- Seals a servo motor's windings, leads their 11 W to the aluminium frame, and forms the body between frame and rear bracket. Datum: flange face and axis; z rearward, y up, in mm.
- Frame: 59.6 square with 10.2 corner flutes, ending at 42. Three 3 mm grooves lead past the stator steel.
- Steel: from 14.3 to 38.8. Its 28.6 bore stays bare, because the rotor runs 0.35 inside it. The tooth shoes' backs are 14.75 from the axis.
- End turns reach from 8.7 to 44.4, soldered pins to 45.7.
- Front bracket: a hollow between radii 20.1 and 27 takes the outer part of the end turns. Inside it the bracket reaches 8.4 and the 35 bearing 9.7.
- Rear bracket: joint face at 51.5, spigot 36.98 x 4.8, true to the steel bore.
- Four M3 screws, at (-16.4, 26) and every 90°, clamp bracket and frame through this part.
- Power socket: flush with the top flat, centred at 47.8.
- Halls at 40 °C, splashes. 50,000 a year.

One material has to fill the gaps between wires and also serve as housing. I transfer-mould epoxy round the finished stator. Its silica filling carries heat and makes it expand about like the aluminium on both sides.

Behind the frame the resin is the body itself, 9.5 mm long. The socket is set straight into it, so no window has to be cut and sealed. The frame's grooves carry resin to the front end turns, which it covers by 1.4 mm where they reach furthest. At the rear, 0.8 mm covers the pins.

The mould's mandrel has ribs that fill the slot mouths as far as the shoes' backs, which keeps the steel bore bare. The 37 mm seat for the bracket is then turned on an arbor in that bore, so the rotor stays central in its 0.35 mm gap. It is 5 mm deep, so the 4.8 mm spigot cannot bottom before the joint closes.

The price is that the screws clamp through plastic. Beside their holes it is only about 1.5 mm thick, so creep when hot has to be tested.

The part in FreeCAD (millimetres):

```python
"""Encapsulation."""

import FreeCAD as App
import Part
from FreeCAD import Vector
from math import cos, pi, radians, sin, sqrt, tan

SIDE = 60
FLUTE_DEPTH = 10.2
FLUTE_R = 5
AXIS_H = SIDE / 2
RESIN_Z = 42
REAR_Z = 51.5
MOULD_DRAFT = 0.5
EDGE = 0.3
BODY_SCREW = (-16.4, 26)
M3_CLEAR = 3.4
REAR_BOSS_D = 37
REAR_BOSS_L = 4.8
SLOTS = 12
STATOR_D = 56.5
STACK_Z = 14.3
SHEET = 0.35
SHEETS = 70
STACK_L = SHEET * SHEETS
MIDDLE_Z, STACK_END_Z, HALF_SLOT = STACK_Z + STACK_L / 2, STACK_Z + STACK_L, 180 / SLOTS
SHOULDER_D = 55.2
KEYWAY_W = 1.6
KEY_ANGLE = 165
TOOTH_ANGLES = [HALF_SLOT * (2 * k + 1) for k in range(SLOTS)]
TOOTH_W, SHOE_Y, YOKE_Y = 3.5, 14.75, 25.8
LINER_T, LINER_OUT = 0.18, 0.4  # aramid paper lines the slots, and stands out at both ends of the stack
SADDLE_H, CHEEK_H, HORN = 1, 3.1, (2.6, 0.8)  # an end cap carries the turns on its saddle, between cheek and horn
COIL_Y, COIL_GAP, BUILD = (SHOE_Y + LINER_T, YOKE_Y - LINER_T), 0.2, 4.6  # the build of six layers where they cross
OVERHANG = SADDLE_H + BUILD
PIN_BLOCK_Y, PIN_BLOCK_W, PIN_BLOCK_LIFT = 12.8, 6.2, 1  # the terminals stand at the bore, far from the frame
COIL_PINS, COIL_PIN_D, COIL_PIN_L = [(1.9, 13.85), (-1.9, 13.85)], 0.8, 5.3
LINK_Z, LINK_T, LINK_D, LINK_HOLE = STACK_END_Z + OVERHANG, 0.8, 46, 25
TAIL_Z = LINK_Z + LINK_T + 0.5
RESIN_NOSE = [(17.7, 10), (17.9, 8.7), (20.2, 8.7), (20.5, 7.3), (26.8, 7.3), (27, 10.8)]  # covers the end turns, clear of bearing and bracket
RESIN_SEAT_Z, RESIN_HOLE = REAR_Z - REAR_BOSS_L - 0.2, 21.5
RUNNER_W, RUNNER_R, RUNNER_ANGLES = 3, 29.5, (60, 150, 240)  # grooves in the frame lead the resin past the yoke
EARTH_SCREW = (16, 26.5)
LUG_D, LUG_W, LUG_STEP_Y, LUG_STRAP_Y = 5.6, 1.5, 22.7, 19.7
POWER_Z = 47.8
POWER_FACE = (20.8, 7)
POWER_RECESS = (16.8, 4.4)
POWER_H = 6.2
POWER_GATE, POWER_GATE_STUB = (-POWER_FACE[0] / 2, AXIS_H - 0.7, 0.7), (0.2, 1, 1.4)  # buried in the resin
EARTH_X, *POWER_PINS = [2.54 * (2.5 - k) for k in range(6)]  # earth, W, V, U, and two kept for a brake
POWER_PIN_W, POWER_PIN_T, POWER_PIN_R, POWER_TIP_Y, POWER_TAIL_Y, POWER_TAIL_L = 1, 0.6, 1, 29, 20.4, 3.7
EARTH_TIP_Y = POWER_TIP_Y + 0.8  # earth makes first and breaks last
PLUG_RIB = (26.7, 3)
PLUG_RIB_ANGLE = 18
PIN_CHAMFER = 0.15

ORIGIN, Z_AXIS = Vector(0, 0, 0), Vector(0, 0, 1)


def polar(r, angle):
    """The point at a radius, turned from the y axis."""
    return -r * sin(radians(angle)), r * cos(radians(angle))


def pinwheel(spot):
    x, y = spot
    return [(x, y), (-y, x), (-x, -y), (y, -x)]


def half_width(y, gap):
    """Half of the room that one wound tooth has at a height."""
    return y * tan(radians(HALF_SLOT)) - gap / 2


def turn(*points):
    """Revolves a half section of (radius, z) points."""
    corners = [Vector(r, 0, z) for r, z in points]
    return Part.Face(Part.makePolygon(corners + corners[:1])).revolve(ORIGIN, Z_AXIS, 360)


def disc(d, z0, z1, spot=(0, 0)):
    """A disc between two heights."""
    return Part.makeCylinder(d / 2, z1 - z0, Vector(*spot, z0))


def prism(apothem, sides, z0, z1):
    """A regular prism between two heights, with a corner on the x axis."""
    r = apothem / cos(pi / sides)
    corners = [Vector(r * cos(2 * pi * k / sides), r * sin(2 * pi * k / sides), z0) for k in range(sides)]
    return Part.Face(Part.makePolygon(corners + corners[:1])).extrude(Vector(0, 0, z1 - z0))


def outline(corners, radii):
    """A closed wire with right-angled corners, each rounded by its radius."""
    ends, arcs = [], []
    for k, (corner, r) in enumerate(zip(corners, radii)):
        u = corners[k - 1] - corner
        v = corners[(k + 1) % len(corners)] - corner
        u.normalize()
        v.normalize()
        start, end = corner + u * r, corner + v * r
        ends.append((start, end))
        arcs.append(Part.Arc(start, corner + (u + v) * (r * (1 - sqrt(0.5))), end).toShape() if r else None)
    edges = []
    for k, arc in enumerate(arcs):
        start, end = ends[k - 1][1], ends[k][0]
        if start.distanceToPoint(end) > 1e-6:
            edges.append(Part.LineSegment(start, end).toShape())
        if arc:
            edges.append(arc)
    return Part.Wire(edges)


def strip(x, width, corners, radii):
    """A bent strip, from its (y, z) outline; x is the middle of its width."""
    wire = outline([Vector(x - width / 2, y, z) for y, z in corners], radii)
    return Part.Face(wire).extrude(Vector(width, 0, 0))


def fluted(side, z, inset=0):
    """The body's section: a square whose corners are fluted for the mounting screws."""
    flat, wall = side / 2 - inset, side / 2 - FLUTE_DEPTH - inset
    spots = [pinwheel(spot) for spot in [(flat, wall), (wall, wall), (wall, flat)]]
    corners = [Vector(*spot[k], z) for k in range(4) for spot in spots]
    return outline(corners, 4 * [1 - inset, FLUTE_R + inset, 1 - inset])


def frame_void(z0, z1):
    """The extrusion's hollow; what the stator's seat leaves of it is the shoulder."""
    crest, radius = PLUG_RIB
    void = disc(SHOULDER_D, z0, z1)
    void = void.cut([disc(2 * radius, z0, z1, polar(crest + radius, side * PLUG_RIB_ANGLE)) for side in (-1, 1)])
    grooves = []
    for width, end, angle in [(KEYWAY_W, STATOR_D / 2, KEY_ANGLE), *[(RUNNER_W, RUNNER_R, a) for a in RUNNER_ANGLES]]:
        half = width / 2
        corners = [Vector(half, end - 4, z0), Vector(half, end + half, z0), Vector(-half, end + half, z0), Vector(-half, end - 4, z0)]
        groove = Part.Face(outline(corners, [0, half, half, 0])).extrude(Vector(0, 0, z1 - z0))
        grooves.append(groove.rotated(ORIGIN, Z_AXIS, angle))
    return void.fuse(grooves).removeSplitter()


def turn_outline(y, build=0):
    """Liners and saddles at a height, with a build of wire on them."""
    x, z = TOOTH_W / 2 + LINER_T + build, STACK_L / 2 + SADDLE_H + build
    corners = [Vector(i * x, y, MIDDLE_Z + k * z) for i, k in [(1, -1), (1, 1), (-1, 1), (-1, -1)]]
    return outline(corners, 4 * [SADDLE_H - LINER_OUT + build])


def make_horn():
    """The rear end cap's horn, which passes through the yoke's dovetail."""
    width, depth = HORN
    outer = COIL_Y[1]
    foot = Part.makeBox(width, depth, SADDLE_H, Vector(-width / 2, outer, STACK_END_Z))
    sections = []
    for z, inset in [(STACK_END_Z + SADDLE_H, 0), (STACK_END_Z + OVERHANG, BUILD * tan(radians(MOULD_DRAFT)))]:
        x, y0, y1 = width / 2 - inset, outer + inset, outer + depth - inset
        corners = [Vector(-x, y0, z), Vector(x, y0, z), Vector(x, y1, z), Vector(-x, y1, z)]
        sections.append(Part.makePolygon(corners + corners[:1]))
    return foot.fuse(Part.makeLoft(sections, True, True))


def make_pin_block():
    """The part of the rear end cap that holds the coil's two pins."""
    return Part.makeBox(PIN_BLOCK_W, COIL_Y[0] - PIN_BLOCK_Y, CHEEK_H - PIN_BLOCK_LIFT,
                        Vector(-PIN_BLOCK_W / 2, PIN_BLOCK_Y, STACK_END_Z + PIN_BLOCK_LIFT))


def make_coil():
    """The layers fill the tooth's share of the circle, up to their full build."""
    inner, outer = COIL_Y
    least = half_width(inner, COIL_GAP) - TOOTH_W / 2 - LINER_T
    full_y = inner + (BUILD - least) / tan(radians(HALF_SLOT))
    full = Part.Face(turn_outline(full_y, BUILD)).extrude(Vector(0, outer - full_y, 0))
    tapered = Part.makeLoft([turn_outline(inner, least), turn_outline(full_y, BUILD)], True, True)
    return full.fuse(tapered)


def make_coil_pin(spot):
    pin = disc(COIL_PIN_D, TAIL_Z - COIL_PIN_L, TAIL_Z, spot)
    return pin.makeChamfer(PIN_CHAMFER, [e for e in pin.Edges if isinstance(e.Curve, Part.Circle)])


def make_earth_lug():
    """One strip from the receptacle's earth blade to the screw in the frame."""
    (x, y), half = EARTH_SCREW, POWER_PIN_T / 2
    left, low, high = EARTH_X - POWER_PIN_W / 2, POWER_Z - half, POWER_Z + half
    foot = RESIN_Z + POWER_PIN_T
    blade = Part.makeBox(POWER_PIN_W, EARTH_TIP_Y - LUG_STRAP_Y, POWER_PIN_T, Vector(left, LUG_STRAP_Y, low))
    strap = Part.makeBox(x - left, LUG_W, POWER_PIN_T, Vector(left, LUG_STRAP_Y, low))
    step = strip(x, LUG_W,
                 [(LUG_STRAP_Y, high), (LUG_STEP_Y + half, high), (LUG_STEP_Y + half, foot), (y, foot),
                  (y, RESIN_Z), (LUG_STEP_Y - half, RESIN_Z), (LUG_STEP_Y - half, low), (LUG_STRAP_Y, low)],
                 [0, 4 * half, 2 * half, 0, 0, 4 * half, 2 * half, 0])
    return blade.fuse([strap, step, disc(LUG_D, RESIN_Z, foot, EARTH_SCREW)]).removeSplitter()


def make_power_pin(x):
    half, tail_z = POWER_PIN_T / 2, POWER_Z - POWER_TAIL_L
    low, high = POWER_Z - half, POWER_Z + half
    return strip(x, POWER_PIN_W,
                 [(POWER_TIP_Y, high), (POWER_TAIL_Y - half, high), (POWER_TAIL_Y - half, tail_z),
                  (POWER_TAIL_Y + half, tail_z), (POWER_TAIL_Y + half, low), (POWER_TIP_Y, low)],
                 [0, POWER_PIN_R + half, 0, 0, POWER_PIN_R - half, 0])


def power_block():
    width, height = POWER_FACE
    face = Part.makeBox(width, 1.2, height, Vector(-width / 2, AXIS_H - 1.2, POWER_Z - 0.2 - height / 2))  # it ends 0.4 short of the resin's turned face
    width, height = POWER_RECESS[0] + 2, POWER_RECESS[1] + 2
    body = Part.makeBox(width, POWER_H, height, Vector(-width / 2, AXIS_H - POWER_H, POWER_Z - height / 2))
    return face.fuse(body)


def resin_room():
    """What frame and mould leave for the resin; behind the frame it is the motor's skin."""
    outside, seat, hole = STATOR_D / 2, REAR_BOSS_D / 2, RESIN_HOLE / 2
    nose, rim, floor = RESIN_NOSE[0][1], RESIN_NOSE[-1][1], STACK_END_Z + PIN_BLOCK_LIFT
    closing = (REAR_Z - RESIN_Z) * tan(radians(MOULD_DRAFT))
    skin = Part.makeLoft([fluted(SIDE, RESIN_Z), fluted(SIDE, REAR_Z, closing)], True, True)
    front = turn((0, nose), *RESIN_NOSE, (outside, rim), (outside, STACK_END_Z), (0, STACK_END_Z))
    room = skin.fuse([frame_void(rim, RESIN_Z), front]).removeSplitter()
    # the mandrel's ribs fill the slots' mouths, so that the steel bore stays bare
    room = room.cut(prism(SHOE_Y, SLOTS, 0, floor))
    room = room.cut(turn((0, floor), (hole, floor), (hole + EDGE, RESIN_SEAT_Z), (seat, RESIN_SEAT_Z), (seat, REAR_Z - EDGE),
                         (seat + EDGE, REAR_Z), (0, REAR_Z)))
    room = room.cut([Part.makeCone(M3_CLEAR / 2, M3_CLEAR / 2 + closing, REAR_Z - RESIN_Z, Vector(*spot, RESIN_Z))
                     for spot in pinwheel(BODY_SCREW)])
    return room.removeSplitter()


def embedded():
    """All that the resin flows round."""
    # the resin between the turns and round the terminals is not drawn
    z0, z1 = STACK_Z - CHEEK_H, STACK_END_Z + CHEEK_H
    soaked = [prism(YOKE_Y, SLOTS, z0, z1).cut(prism(SHOE_Y, SLOTS, z0, z1)),
              disc(2 * (COIL_Y[0] + 1), z1, LINK_Z).cut(disc(LINK_HOLE, z1, LINK_Z)),
              disc(LINK_D, LINK_Z, LINK_Z + LINK_T).cut(disc(LINK_HOLE, LINK_Z, LINK_Z + LINK_T))]
    stack = [disc(STATOR_D, STACK_Z, STACK_END_Z),
             disc(2 * KEYWAY_W, STACK_Z, STACK_END_Z, polar(STATOR_D / 2, KEY_ANGLE))]
    horn = make_horn()
    pole = [make_coil(), horn, horn.mirror(Vector(0, 0, MIDDLE_Z), Z_AXIS), make_pin_block(),
            *[make_coil_pin(spot) for spot in COIL_PINS]]
    gate = Part.makeBox(*POWER_GATE_STUB, Vector(*POWER_GATE) - Vector(*POWER_GATE_STUB) * 0.5 + Vector(0, 0, POWER_Z))
    power = [power_block(), gate, make_earth_lug(), *[make_power_pin(x) for x in POWER_PINS]]
    screw = make_cap_screw().translated(Vector(*EARTH_SCREW, RESIN_Z + POWER_PIN_T))
    return [*soaked, *stack, *[piece.rotated(ORIGIN, Z_AXIS, a) for a in TOOTH_ANGLES for piece in pole], *power, screw]


def make_cap_screw(head_d=5.5, head_h=3, key=2.5, edge=0.3):
    """Only its head stands in the resin; z = 0 is the head's seat."""
    head = disc(head_d, 0, head_h)
    head = head.makeChamfer(edge, [e for e in head.Edges if e.CenterOfMass.z > head_h - 0.01])
    return head.cut(prism(key / 2, 6, head_h - 0.6 * key, head_h))


inside = embedded()
resin = resin_room().cut(inside).removeSplitter()

result = resin
Part.show(result)
```
